- Left-hand lever of one-handed pruning shears. It carries the hook-shaped counter-blade.
- Datum: pivot axis, shearing plane z = 0, y toward the jaws, jaws open, seen from the front.
- Hook plate: 2.8 mm thick behind z = 0, tip near (15, 70), riveted at (18.6, 18.9) and (25, 38).
- Pivot journal: 7.95 mm.
- Blade: 2.8 mm thick in front of z = 0, on the same pivot. It swings with the other handle, whose 6 mm cheek lies in front of it. Open, its spine lies along the line from (-39.3, 58.8) to (-11.2, -14).
- A steel plate lies on the rear at z = -10.5, round the pivot and under an M4 screw at (-25.4, -9.2).
- Return spring: 7 mm end at (-23.7, -30), pointing inward and 20 degrees down.
- Grip: a foam sleeve that starts at (-32.1, -38.3), splays 24.5 degrees, 74.5 mm long. The soft cover under it is 1.6 mm thick and 16.6 mm across.
- The other handle closes 47 degrees and must stop against this one.
- Load: 300 N, 86 mm from the pivot.
- Wet garden use; 200,000 a year.

The lever takes 26 Nm and has many seats in odd places, so I die cast it in aluminium A380, powder coat it, then ream, drill and tap it. The coat comes first: 0.06 mm of it in the 8 mm bore would leave 7.88 mm, too tight for the 7.95 mm journal.

A 6 mm thick horn backs the hook plate to about 9 mm from its tip. The shoulder is 17.6 mm thick and cored from the rear. The shank is 13.4 mm across, which leaves room for the cover, and slots from both faces leave a 3 mm web. At the head of the shank, 300 N × 34 mm gives about 46 MPa, against a yield of 160 MPa.

Bosses 1.7 mm high on the rear carry the steel plate at the pivot and at the screw. A 4.6 mm peg on a round shoulder holds the spring. The stop is an undrafted pad 21.5 mm from the pivot, so that it bears flat: 1.2 kN on 24 mm² is 50 MPa. The horn and shoulder have 1.5 degrees of draft, the neck and the cores 3 degrees.

CAD program (CadQuery, mm):

```python
"""Hook handle. The casting is drawn to the right of the pivot with its rear up, so with x and z reversed, and is then turned over; the holes are placed after that."""

from math import atan2, cos, degrees, radians, sin, tan
import cadquery as cq

PLATE, CHEEK = 2.8, 6  # blade and hook plate, ground from 3 mm strip; the casting behind each
PAD = 1.7  # bosses under the steel plate
FACE = PLATE + CHEEK
REAR = FACE + PAD
RIVETS, RIVET_HEAD_D = [(18.6, 18.9), (25, 38)], 4.7
RIVET_HOLE = 3.7
RIVET_SUNK = 0.2
SINK_D = RIVET_HEAD_D + 2 * RIVET_SUNK
DRAFT, CORE_DRAFT, EDGE_BREAK = 1.5, 3, 0.8
SHOULDER = [(15.8, -24.4, 1.3), (32.8, -9.7, 1.5)]
HEADS = [(14, 3.3, 4), (8.5, 9.8, 8), (-10.1, 17.9, 37), (-21.8, 45.4, 36), (-15.6, 66, 1.4), (-30.4, 49.8, 37), (-29, 18.8, 40),
         (-13.8, 1.9, 5), (-13.8, -14, 13), (7.7, -14, 10), (13.4, -24.4, 1.3), *SHOULDER]
# the wall in front of the cheek; it backs the open blade's spine on a short land, and clears the blade's heel
ROOMS = [(23.6, 16.3, 2), (16.4, -2.2, 5), (14.9, -10, 13), (-1, -20.5, 2)]
NEST, RIM_H = [(11, -5.5, 11), (-0.2, -21, 2)], 2.3  # a rim beside each plate's heel ties the cheek to its shoulder
# they core the shoulders from the rear
POCKETS = [(19.8, -2.6, 1.5), (21.4, -11, 4), (24, -14.6, 1.5), (17.6, -19.6, 2.5), (13.2, -14, 1.9), (16.8, -10.2, 5)]
POCKET_FLOOR, WEB = 3.5, 3
NECK_SLOTS = [((25, -20.5), (32.5, -15.2), 5), ((33, -23.3), (32.8, -35), 4.5)]  # end, end, width: the shank is an H section
SHANK_SLOTS, SHANK_SLOT_W = [(7.5, 27.5), (35.5, 55.5)], 5  # along the sleeve
TAIL_SLOTS = ((57.5, -94.6), (66.5, -121), 3.5)
STOP_R, STOP_ANGLE, STOP_W, STOP_H = 21.5, 244.5, 5, 6  # the pads that end the stroke, and where they meet; low and undrafted, they bear flat
GATE_SLANT, GATE_AT = 30, 24.9  # a flat on the shank's corner for the gate
PIVOT_BOSS_R, SCREW_BOSS_R = 11, 3.5
PEG_D, PEG_L = 4.6, 4.5  # the spring stands on a cast shoulder round each peg
WALL = 1.6
NECK = [(37.5, -12.2, 23.8, -27.8, 10.1, 2.5), (40.6, -17, 24.6, -31, 10.1, 2.9), (39.3, -24, 25.3, -35, 10, 3.2), (38.7, -30, 25.6, -39, 9.5, 4.2)]
ROOT = (31, -7.8, 14.6, -23.2, 9.5, 2.4)  # where the shank starts in the shoulder
TAILS = [(66, -97.5, 52.7, -103, 7.2, 6.4), (69, -106, 56.3, -110.3, 6.8, 5.8), (70.6, -114.5, 58.6, -117.8, 6.3, 5.2),
         (71.7, -122, 61.1, -123.7, 5.4, 4.4), (72, -126.7, 63.2, -127.1, 4, 3.2)]
SLEEVE_TOP, SPLAY = (32.1, -38.3), 24.5
SLEEVE_L = 74.5
SHANK_D, SHANK_END_R = 16.6, 3  # the cover is round, and fills the sleeve to its end
NECK_END, TAIL_START = 3, 59  # along the sleeve
SEAT, SEAT_TILT, SEAT_D = (23.7, -30), 20, 7.4
BORE = 8
SCREW_R, SCREW_ANGLE = 27, 200
SCREW_D = 4
TAP_DEPTH = 9
UP = cq.Vector(0, 0, 1)


def polar(r, angle):
    return cq.Vector(r * cos(radians(angle)), r * sin(radians(angle)), 0)


SCREW_AT = polar(SCREW_R, SCREW_ANGLE)


def outline(corners, plane="XY"):
    """A closed wire through corners (x, y, radius)."""
    rounds = []
    for (*a, _), (*p, r), (*b, _) in zip(corners[-1:] + corners[:-1], corners, corners[1:] + corners[:1]):
        p = cq.Vector(*p)
        back, on = (cq.Vector(*a) - p).normalized(), (cq.Vector(*b) - p).normalized()
        trim = r / tan(back.getAngle(on) / 2)
        rounds.append((p + back * trim, p + on * trim, r))
    start = rounds[0][1]
    shape = cq.Workplane(plane).moveTo(start.x, start.y)
    for arrive, leave, r in rounds[1:] + rounds[:1]:
        shape = shape.lineTo(arrive.x, arrive.y)
        if r:
            shape = shape.tangentArcPoint(leave, relative=False)
    return shape.close()


def slot(a, b, width):
    a, b = cq.Vector(a), cq.Vector(b)
    middle, span = (a + b) * 0.5, b - a
    return cq.Workplane("XY").moveTo(middle.x, middle.y).slot2D(span.Length + width, width, degrees(atan2(span.y, span.x)))


def slab(shape, half, angle=DRAFT):
    """A plan drafted both ways from z = 0, with rounded edges."""
    return shape.extrude(half, taper=angle).faces(">Z").edges().fillet(EDGE_BREAK).mirror("XY", union=True)


def spun(profile, at, angle):
    """A round piece from its half section, corners (r, z, radius), with its axis at that angle in the plan."""
    plane = cq.Plane(cq.Vector(*at), UP, UP.cross(polar(1, angle)))
    return outline(profile, plane).revolve(360, (0, 0, 0), (0, 1, 0))


def grip_section(row, inset):
    """Flat on top, drafted at the sides, with round edges."""
    outer, inner = cq.Vector(*row[:2]), cq.Vector(*row[2:4])
    w, h, r = (outer - inner).Length / 2 - inset, row[4] - inset, max(row[5] - inset, EDGE_BREAK)
    top, across = w - h * tan(radians(CORE_DRAFT)), (outer - inner).normalized()
    plane = cq.Plane((outer + inner) * 0.5, across, across.cross(UP))
    return outline([(w, 0, 0), (top, h, r), (-top, h, r), (-w, 0, 0), (-top, -h, r), (top, -h, r)], plane).val()


def eased(rows):
    """The rows with one more between each two, on a smooth curve through them."""
    padded = [[2 * a - b for a, b in zip(*rows[:2])], *rows, [2 * b - a for a, b in zip(*rows[-2:])]]
    between = [[(9 * (b + c) - a - d) / 16 for a, b, c, d in zip(*padded[k:k + 4])] for k in range(len(rows) - 1)]
    return [row for pair in zip(rows, between) for row in pair] + [rows[-1]]


def sleeve_axis(along):
    return cq.Vector(*SLEEVE_TOP) + polar(along, SPLAY - 90)


def grip(neck, tail, inset):
    """The shank, inset in its cover, from its shoulder to its tail."""
    r, end = SHANK_D / 2 - 0.3, SLEEVE_L - inset
    across, ends = polar(r, SPLAY), [sleeve_axis(along) for along in (NECK_END, TAIL_START)]
    first, last = [((c + across).x, (c + across).y, (c - across).x, (c - across).y, r, r - 0.5) for c in ends]
    sleeve = spun(
        [(0, NECK_END, 0), (SHANK_D / 2 - inset, NECK_END, 0), (SHANK_D / 2 - inset, end, SHANK_END_R - inset), (0, end, 0)],
        SLEEVE_TOP, SPLAY - 90,
    )
    for rows in ([*neck, first], [last, *tail]):
        sleeve = sleeve.union(cq.Solid.makeLoft([grip_section(row, inset) for row in eased(rows)]))
    return sleeve


def casting():
    """A handle without its holes."""
    slots = [*NECK_SLOTS, *[(sleeve_axis(a), sleeve_axis(b), SHANK_SLOT_W) for a, b in SHANK_SLOTS], TAIL_SLOTS]
    pad = outline([(STOP_R + x * STOP_W, y * STOP_W, 0.5) for x, y in ((-0.5, 0), (0.5, 0), (0.5, 1), (-0.5, 1))])
    lean = FACE * tan(radians(DRAFT))
    part = slab(outline(HEADS), FACE)

    # What is kept free in front of the cheek, for the plates and the other handle.
    for wall, top in ((ROOMS, PLATE - RIM_H), (NEST, PLATE)):
        room = outline([*wall, (-45, wall[-1][1], 2), (-45, 75, 2), (wall[0][0], 75, 2)])
        part = part.cut(slab(room, REAR + top, CORE_DRAFT).translate((0, 0, -REAR)))

    part = part.union(pad.extrude(STOP_H / 2, both=True).rotate((0, 0, 0), (0, 0, 1), 180 - STOP_ANGLE))
    part = part.union(grip([ROOT, *NECK], TAILS, WALL))

    gate = (
        cq.Workplane(cq.Plane(polar(GATE_AT, GATE_SLANT), polar(1, GATE_SLANT), polar(1, GATE_SLANT - 90)))
        .polyline([(0, 0), (-lean, -FACE), (FACE, -FACE), (FACE, FACE), (-lean, FACE)])
        .close()
        .extrude(2 * GATE_AT)
    )
    part = part.cut(gate)

    part = part.cut(slab(outline(POCKETS), 2 * FACE - POCKET_FLOOR, CORE_DRAFT).translate((0, 0, FACE)))
    for s in slots:
        core = slab(slot(*s), FACE - WEB / 2, CORE_DRAFT)
        for z in (FACE, -FACE):
            part = part.cut(core.translate((0, 0, z)))

    for at, r in ((cq.Vector(0, 0, 0), PIVOT_BOSS_R), (polar(SCREW_R, 180 - SCREW_ANGLE), SCREW_BOSS_R)):
        part = part.union(cq.Solid.makeCone(r + 0.1, r - 0.2, PAD + 1, cq.Vector(at.x, at.y, FACE - 1), UP))

    seat = spun(
        [(0, -2 * WALL, 0), (SEAT_D / 2, -2 * WALL, 0), (SEAT_D / 2, 0, 0), (PEG_D / 2, 0, 0), (PEG_D / 2, PEG_L, PEG_D / 3), (0, PEG_L, 0)],
        SEAT, 180 + SEAT_TILT,
    )
    return part.union(seat).rotate((0, 0, 0), (0, 1, 0), 180)


def from_rear(x, y, depth):
    return cq.Workplane(cq.Plane(cq.Vector(x, y, -depth), cq.Vector(1, 0, 0), cq.Vector(0, 0, -1)))


result = casting()
result = result.copyWorkplane(from_rear(0, 0, REAR)).hole(BORE)
for x, y in RIVETS:
    result = result.copyWorkplane(from_rear(x, y, FACE)).cskHole(RIVET_HOLE, SINK_D, 90)
result = result.copyWorkplane(from_rear(SCREW_AT.x, SCREW_AT.y, REAR)).hole(SCREW_D, TAP_DEPTH)
```
